A spray hoop of stainless tube, 22 mm outside and 17 mm inside, carries disinfectant at 6 bar and is open at the foot of both legs. Each foot must be closed and offer an M10 x 1 thread for a bought fitting, a hose elbow on one side and a drain valve on the other, with an 8 mm long thread and an O-ring under its shoulder. Twenty are needed a year, and liquid must not stay trapped in gaps, where it would corrode the joint.

Pressure is no problem: 6 bar on a 17 mm bore pushes with 0.6 x 227 = 136 N. The thread's length and a clean joint decide the shape.

It is a short plug turned from 304 bar, the grade that welds to the tube without trouble. The body has the tube's own 22 mm diameter and is 8.5 mm high, so the weld runs round two flush edges. A spigot of 16.6 mm centres it in the bore. It is only 1.5 mm long: the weld melts into it and leaves no narrow gap behind.

Together that gives 10 mm of thread for the fitting's 8. The hole goes right through, so the leg drains. The thread is tapped after welding, because the heat would distort a finished one. The flat outer face, 6 mm wide round the thread, is the seat for the O-ring.

The model, in CadQuery:

```python
"""Leg end."""

import cadquery as cq

HOOP_D = 22
HOOP_WALL = 2.5
LEG_END_H, LEG_END_SUNK = 8.5, 1.5  # the weld takes up the short spigot and leaves no crevice


def shouldered_plug(d, high, spigot, sunk, thread):
    """Origin on the shoulder; tapped right through after welding."""
    return (
        cq.Workplane("XY")
        .circle(d / 2)
        .extrude(high)
        .faces("<Z")
        .workplane(origin=(0, 0, 0))
        .circle(spigot / 2)
        .extrude(sunk)
        .faces("<Z")
        .edges()
        .chamfer(0.4)
        .faces("<Z")
        .workplane(origin=(0, 0, 0))
        .hole(thread)
    )


LEG_END = (HOOP_D, LEG_END_H, HOOP_D - 2 * HOOP_WALL - 0.4, LEG_END_SUNK, 10)

result = shouldered_plug(*LEG_END)
```
